- Drives the innermost of two nested shafts in a robot's forearm.
- Datum: the shim face on the inner shaft, distances towards its free end.
- Inner shaft: seat 14.03 mm from 0 to 18, then a circlip 18 mm across, tip at 21. Key 5 x 5 x 16 mm.
- The outer shaft surrounds it up to 9, with a 28 mm bore, and turns at its own speed.
- Driving pinion: 35 teeth, module 1.5, from 10 to 24, with 69 mm between centres.
- The housing wall is at 35.
- Torque: 8.6 N m at peak, reversing all day; 3060 rpm in grease.
- Flanks cannot be finished after hardening.
- Yearly need: 800.

The awkward point is that the teeth must stand outside the outer shaft while half of the seat lies inside it. So the wheel has a hub 26 mm across that enters the 28 mm bore with 1 mm to spare all round. The toothed disc, 12 mm wide, starts 2 mm beyond the outer shaft's end.

The given centres ask for 2 × 69 / 1.5 - 35 = 57 teeth. A recess, 24 mm across and 5 deep, in the front face takes the circlip and shaft tip, so nothing stands proud.

On the key alone, peak torque would press 8.6 / 0.007 = 1.2 kN on 22 mm², or 56 MPa, hammering at every reversal. The 14 mm bore is therefore a press fit with 0.03 mm of grip, and friction takes the reversals.

16MnCr5, turned, hobbed, broached for the key, case-hardened and ground in the bore. Each tooth is thinned by 0.06 mm because the flanks stay unfinished.

The part in CadQuery (millimetres):

```python
"""Twist wheel. z = 0 is its front face, 23 mm from the shim face, and z runs back towards the shim."""

import math
import cadquery as cq

W_MODULE, W_WHEEL = 1.5, 57
BACKLASH = 0.06
WHEEL_W = 12
WHEEL_R = W_MODULE * (W_WHEEL + 2) / 2
TWIST_HUB = 26
LENGTH = 23
BORE = 14
KEY_WIDTH, KEY_HUB = 5, 2.3  # DIN 6885-1, by shaft


def polar(r, angle):
    return (r * math.cos(math.radians(angle)), r * math.sin(math.radians(angle)))


def half_tooth(module, teeth, r):
    """Half the angle that an involute tooth takes at this radius."""
    involute, base = lambda a: math.tan(a) - a, module * teeth / 2 * math.cos(math.radians(20))
    return math.degrees((math.pi * module / 2 - BACKLASH) / (module * teeth) + involute(math.radians(20)) - involute(math.acos(min(base / r, 1))))


outside = [(WHEEL_R, 0), (WHEEL_R, WHEEL_W), (TWIST_HUB / 2, WHEEL_W), (TWIST_HUB / 2, LENGTH)]
inside = [(12, 0), (12, 5), (BORE / 2 + 0.5, 5), (BORE / 2, 5.5), (BORE / 2, LENGTH - 0.5), (BORE / 2 + 0.5, LENGTH)]
blank = cq.Workplane("XZ").polyline([*outside, *inside[::-1]]).close().revolve(360, (0, 0), (0, 1))

keyway = cq.Workplane("XY").box(BORE / 2 + KEY_HUB, KEY_WIDTH, LENGTH, centered=(False, True, False))

radii = [W_MODULE * (W_WHEEL / 2 + rise) for rise in (-1.25, 0, 1.1)]
left, right = ([polar(r, side * (180 / W_WHEEL - half_tooth(W_MODULE, W_WHEEL, r)) + 180 / W_WHEEL) for r in radii] for side in (1, -1))
gap = (
    cq.Workplane("XY")
    .moveTo(*left[0])
    .threePointArc(left[1], left[2])
    .lineTo(*right[2])
    .threePointArc(right[1], right[0])
    .close()
    .extrude(WHEEL_W)
    .val()
)
gaps = cq.Workplane("XY").polarArray(0, 0, 360, W_WHEEL).eachpoint(lambda loc: gap.moved(loc))

result = blank.cut(keyway).cut(gaps)
```
